Design the vessel of a 100 mL Class A volumetric flask, 50,000 a year: it contains 100 mL ±0.08 mL at 20 °C up to a mark all round its neck, at most 0.6 mm wide, where the bore is at most 12.3 mm, at least 40 mm below the mouth and 10 mm above the bulb. From the mouth down, it receives a size 13 stopper in a socket 13.4 mm wide at the mouth, tapering 1:10 on the diameter over 14 mm; the plug reaches 12.5 mm in, the stopper's head stays 2.5 mm above the mouth, and hands push it down with up to 100 N or sideways with 30 N, 23 mm above the mouth. Allow 195 mm of height, 70 mm of width and 60 g, an 8 mm funnel stem, an empty stand on a 15° slope, and autoclaving at 121 °C.

Volume must hold and the level must be visible, so I use borosilicate glass 3.3. The bulb is blown in a mould, 62 mm across with a 1.5 mm wall, and fused to drawn tube of 14 mm outside and 11.5 mm bore. In that bore 0.08 mL is 0.77 mm of height, and an 8 mm stem leaves 1.75 mm a side for air.

A wall 0.1 mm thicker raises the level by about 10 mm, so each flask is marked at its own level, nominally 108.7 mm above the bench. The ring is 0.4 mm wide and 0.02 mm deep.

The dished base stands on a 41.6 mm ring. The socket is ground, with a swelling below it as run-out for the tool.

The weak spot is the neck's root: with the bulb held, 30 N over 133 mm gives 27 MPa, against the 7 MPa allowed for lasting load. Users must hold the neck at its swelling, 17 mm below the mouth, where 30 N over 40 mm gives 5.6 MPa; a hand on the plain tube just below still leaves 9.6 MPa, and more the lower it holds.

CAD program (OpenSCAD, mm):

```openscad
// Flask, standing on z = 0, with its mouth up at z = HEIGHT.

$fn = 180;

CAPACITY = 100000;
MENISCUS = 120;  // mm3 of water that stand above the meniscus's lowest point in this bore
HEIGHT = 172;
BULB_D = 62;
BULB_WALL = 1.5;
BELLY_R = 41;
SHOULDER_ANGLE = 36;
BLEND_R = 7;
HEEL_R = 15.5;
HEEL_ANGLE = 45;
FOOT_R = 8;
DISH_ANGLE = 22;  // the base is dished, so that it stands on a ring
NECK_D = 14;
BORE_D = 11.5;  // drawn tube, which holds the measuring bore
SWELL_D = 17;  // before its crest is rounded
SWELL_Z = 154.5;
SWELL_FROM = 148;
SWELL_R = 8;
RIM_D = 19;
RIM_R = 2;
LIP_R = 0.8;
RING_W = 0.4;
RING_DEPTH = 0.02;  // engraved only skin deep, to key the fired stain
JOINT_D = 13.4;
JOINT_L = 14;
TAPER = 0.1;
SOCKET_WALL = 1.6;
SOCKET_Z = HEIGHT - JOINT_L;
eps = 0.01;

// Radius of the size 13 taper at a depth below the mouth.
function joint_r(depth) = (JOINT_D - TAPER * depth) / 2;

function polar(r, angle) = r * [cos(angle), sin(angle)];

// Points of an arc; a negative sweep runs clockwise.
function arc(centre, r, start, sweep) =
    let (n = max(1, ceil(abs(sweep) * $fn / 360)))
    [for (i = [0:n]) centre + polar(r, start + sweep * i / n)];

// Arc that rounds the corner b on the way from a to c.
function fillet(a, b, c, r) =
    let (
        u = (a - b) / norm(a - b),
        v = (c - b) / norm(c - b),
        half = acos(u * v) / 2,
        centre = b + (u + v) / norm(u + v) * r / sin(half),
        start = b + u * r / tan(half) - centre
    )
    arc(centre, r, atan2(start[1], start[0]), sign(cross(-u, v)) * (180 - 2 * half));

// Half section from the axis out to one face of the glass: the bulb, inset from its outside,
// then the neck up through the points above, the first few of them rounded to radius r.
function flask_outline(inset, above, rounded = 0, r = 0) =
    let (
        widest = [BULB_D / 2 - inset, FOOT_R + (HEEL_R - FOOT_R) * sin(HEEL_ANGLE)],
        slope = SHOULDER_ANGLE,
        blend_r = BLEND_R + inset,
        heel_centre = widest - [HEEL_R - inset, 0],
        heel = arc(heel_centre, HEEL_R - inset, -HEEL_ANGLE, HEEL_ANGLE),
        foot_centre = heel_centre + polar(HEEL_R - FOOT_R, -HEEL_ANGLE),
        foot = arc(foot_centre, FOOT_R - inset, -90 - DISH_ANGLE, 90 + DISH_ANGLE - HEEL_ANGLE),
        dish_r = foot[0][0] / sin(DISH_ANGLE),
        dish = arc([0, foot[0][1] - dish_r * cos(DISH_ANGLE)], dish_r, 90, -DISH_ANGLE),
        belly = arc(widest - [BELLY_R - inset, 0], BELLY_R - inset, 0, slope),
        belly_end = belly[len(belly) - 1],
        run = belly_end[0] - above[0][0] - blend_r * (1 - cos(slope)),
        shoulder_end = belly_end + [-run, run / tan(slope)],
        blend = arc(shoulder_end + polar(blend_r, slope), blend_r, 180 + slope, -slope),
        neck = [
            for (i = [0:len(above) - 1])
                each i < rounded
                    ? fillet(i == 0 ? [above[0][0], 0] : above[i - 1], above[i], above[i + 1], r)
                    : [above[i]]
        ]
    )
    concat(dish, foot, heel, belly, blend, neck, [[0, above[len(above) - 1][1]]]);

// Half section of the glass.
module flask_section() {
    neck_wall = (NECK_D - BORE_D) / 2;
    rim_r = RIM_D / 2 - RIM_R;
    rim_z = HEIGHT - RIM_R;

    // the hollow where the rim's bead meets the socket's tapered wall
    lean = atan(TAPER / 2);
    wall_offset = (joint_r(RIM_R) + SOCKET_WALL - rim_r) * cos(lean);
    hollow = acos((wall_offset + LIP_R) / (RIM_R + LIP_R));
    rim_from = -lean - hollow;
    hollow_centre = [rim_r, rim_z] + polar(RIM_R + LIP_R, rim_from);

    outside = concat(
        [
            [NECK_D / 2, SWELL_FROM],
            [SWELL_D / 2, SWELL_Z],
            [joint_r(JOINT_L) + SOCKET_WALL, SOCKET_Z]
        ],
        arc(hollow_centre, LIP_R, 180 - lean, -hollow),
        arc([rim_r, rim_z], RIM_R, rim_from, 90 - rim_from)
    );

    socket = [joint_r(JOINT_L), SOCKET_Z];
    lip = fillet(socket, [joint_r(0), HEIGHT], [rim_r, HEIGHT], LIP_R);
    inside = concat(
        [
            [BORE_D / 2, SWELL_FROM],
            [SWELL_D / 2 - neck_wall, SWELL_Z],
            socket
        ],
        lip,
        [[lip[len(lip) - 1][0], HEIGHT + eps]]
    );

    difference() {
        polygon(flask_outline(0, outside, 3, SWELL_R));
        polygon(flask_outline(BULB_WALL, inside, 2, SWELL_R - neck_wall));
    }
}

// Volume that an outline sweeps around the axis.
function revolved_volume(points) =
    let (slices = [
        for (i = [1:len(points) - 1])
            let (a = points[i - 1], b = points[i])
            PI / 3 * (b[1] - a[1]) * (a[0] * a[0] + a[0] * b[0] + b[0] * b[0])
    ])
    slices * [for (s = slices) 1];

// Height of the meniscus's lowest point when a flask of nominal wall holds its capacity.
function ring_level() =
    let (to_swelling = revolved_volume(
        flask_outline(BULB_WALL, [[BORE_D / 2, SWELL_FROM]], $fn = 3600)
    ))
    round(10 * (SWELL_FROM - (to_swelling + MENISCUS - CAPACITY) / (PI * pow(BORE_D, 2) / 4))) / 10;

// The ring mark's round section.
module ring_groove(level) {
    r = (pow(RING_W / 2, 2) + pow(RING_DEPTH, 2)) / (2 * RING_DEPTH);
    translate([NECK_D / 2 - RING_DEPTH + r, level])
        circle(r);
}

rotate_extrude()
    difference() {
        flask_section();
        ring_groove(ring_level());
    }
```
